- Holds the two bearings of a camera head's tilt shaft in the head's wall.
- Datum: the wall's outer face. The wall is 4 mm thick, 6.5 mm at the pads for the fixing, and bored 40 mm. The part goes in from inside, but tools reach its fixing only from outside. It must fit one way only.
- Shielded bearings 20 x 32 x 7: one from 6 mm outside the datum to 1 mm inside it, the other from 20 to 27 mm inside. A turning hub bears on the outer one's inner ring; the rest of it starts 0.4 mm further out.
- The housing's roof passes 20.3 mm from the axis, inside the wall.
- A 3 mm stop pin turns with the shaft, centred 30.2 mm inside, reaching a 19.5 mm radius. Seen from inside, the middle of its travel is a quarter turn clockwise from the roof. It must be free for ±95° from there and stopped 5° later, at up to 6 N·m. A wheel's rim starts 32 mm inside.
- A set screw of the drive presses on the outside, 19.5 mm inside the datum.
- Bearing loads at peak torque: about 210 N on the outer one and 480 N on the inner one. The end that shows must match the painted head.

Both bearing seats must be in line, so I turn the carrier from 6061 tube. A rib of 29 mm bore and 19 mm length parts the outer rings. The wall round the seats is about 4 mm, ample for 480 N.

A 39.98 mm pilot centres it in the wall. The nose that shows outside is 39.6 mm, so its paint passes through the bore. It ends level with the outer bearing, leaving a 0.4 mm gap to the hub. That stops coarse dirt only; finer dust is left to the bearing's shields.

The flange bears on the wall's pads. A full 55 mm ring would hit the roof, so three flats at 20.0 mm leave three lugs. They clear the roof by 0.3 mm. Flats at 20.2 mm would clear it by less than 0.2 mm, which the casting's tolerance and paint can use up, so in some heads the part would foul. Each lug has an M3 thread for a screw driven from outside, and one also holds a 2 mm dowel that fixes the angle.

The inner rim is milled away over 211°, which frees the pin for 100° each way. What stays is the stop lug. The pin meets its inner edge first, 16 mm from the axis, where 6 N·m is 375 N. The lug ends 0.5 mm short of the wheel's rim.

The part in FreeCAD (millimetres):

```python
"""Tilt carrier.

Z runs along the tilt axis into the head. z = 0 is the middle of the wheel, 36 mm inside the wall's outer face, which is z = -36.
+Y points to the roof, and +X to the middle of the stop pin's travel.
"""

import math
import FreeCAD as App
import Part
from FreeCAD import Vector

TILT_RANGE = 95
LEAD_IN = 0.4
FLAT_Y = 40
BOSS_Y = 24
WORM_H = 20
SMALL_DOWEL = (2, 6)
DOWEL_FIT = 0.02
HUB_H = 9
STOP_PIN = (3, 10)
LUG_Z = -4.5
OVERRUN = 5
CARRIER_END = -9.5
TILT_BEARING = (20, 32, 7)
TILT_SPAN = 26
TILT_CARRIER_FLANGE, TILT_CARRIER_PCD, TILT_CARRIER_SCREWS, TILT_PAD_Y = (55, 5), 48, (30, 150, 270), 33.5
CLOCK_DOWEL = (5.5, -23.5)  # in one lug, so that the tilt carrier goes in one way only
SLIP = 0.02
BOSS_OUT_D = 40
TILT_NOSE_D = BOSS_OUT_D - 0.4  # its paint passes the housing's bore
TILT_CARRIER_FLAT = BOSS_OUT_D / 2  # clears the housing's roof by 0.3
TILT_WHEEL_Y = BOSS_Y - WORM_H
Z = Vector(0, 0, 1)


def polar(d, degrees):
    return d / 2 * math.cos(math.radians(degrees)), d / 2 * math.sin(math.radians(degrees))


def turned(profile):
    """A solid of revolution about Z from (diameter, z) corners."""
    points = [Vector(d / 2, 0, z) for d, z in profile]
    face = Part.Face(Part.makePolygon(points + points[:1]))
    return face.revolve(Vector(0, 0, 0), Z, 360)


def far_face(bearing, span):
    """Z of the outer face of the bearing that lies away from the wheel."""
    return -HUB_H - bearing[2] - span


def carrier_profile(d, bearing, span, flange, flange_z, far_gap, nose=None):
    """Outside and inside corners of a bearing carrier. A nose, (diameter, z of its root), leads the pilot in."""
    seat, far, c = bearing[1] + SLIP, far_face(bearing, span), LEAD_IN
    end, rib = far - far_gap, bearing[1] - 3
    tip = [(nose[0] - 2 * c, end), (nose[0], end + c), nose, (d - SLIP, nose[1] + c)] if nose else [(d - SLIP - 2 * c, end), (d - SLIP, end + c)]
    outside = [*tip, (d - SLIP, flange_z), (flange[0], flange_z), (flange[0], flange_z + flange[1]),
               (d - SLIP, flange_z + flange[1]), (d - SLIP, LUG_Z - c), (d - SLIP - 2 * c, LUG_Z)]
    near = -HUB_H - bearing[2]
    return outside, [(seat + 2 * c, LUG_Z), (seat, LUG_Z - c), (seat, near), (rib, near), (rib, far + bearing[2]), (seat, far + bearing[2]), (seat, end + c), (seat + 2 * c, end)]


TILT_FLANGE_Z = TILT_WHEEL_Y - TILT_PAD_Y
TILT_CARRIER = (BOSS_OUT_D, TILT_BEARING, TILT_SPAN, TILT_CARRIER_FLANGE, TILT_FLANGE_Z, 0, (TILT_NOSE_D, TILT_WHEEL_Y - FLAT_Y))
CLOCK_SEAT = ((*CLOCK_DOWEL, TILT_FLANGE_Z), Z, SMALL_DOWEL[0] - DOWEL_FIT)


def stop_sweep(travel, seat_d):
    """Half the angle that the stop pin needs free."""
    return travel + OVERRUN + math.degrees(math.asin(STOP_PIN[0] / seat_d))


def stop_relief(middle, half):
    """What is cut from a carrier's rim, leaving the stop lug."""
    relief = Part.makeCylinder(35, 10, Vector(0, 0, CARRIER_END), Z, 2 * half)
    return relief.rotated(Vector(0, 0, 0), Z, middle - half)


carrier = turned(sum(carrier_profile(*TILT_CARRIER), []))
carrier = carrier.cut(stop_relief(0, stop_sweep(TILT_RANGE, TILT_BEARING[1])))

cut_h = TILT_CARRIER_FLANGE[1] + 2
flat = Part.makeBox(10, 40, cut_h, Vector(TILT_CARRIER_FLAT, -20, TILT_FLANGE_Z - 1))
for a in (90, 210, 330):  # three flats leave three lugs
    carrier = carrier.cut(flat.rotated(Vector(0, 0, 0), Z, a))

for a in TILT_CARRIER_SCREWS:
    x, y = polar(TILT_CARRIER_PCD, a)
    carrier = carrier.cut(Part.makeCylinder(1.5, cut_h, Vector(x, y, TILT_FLANGE_Z - 1)))  # M3

carrier = carrier.cut(Part.makeCylinder(CLOCK_SEAT[2] / 2, cut_h, Vector(*CLOCK_SEAT[0]) - Z, CLOCK_SEAT[1]))

result = carrier
Part.show(result)
```
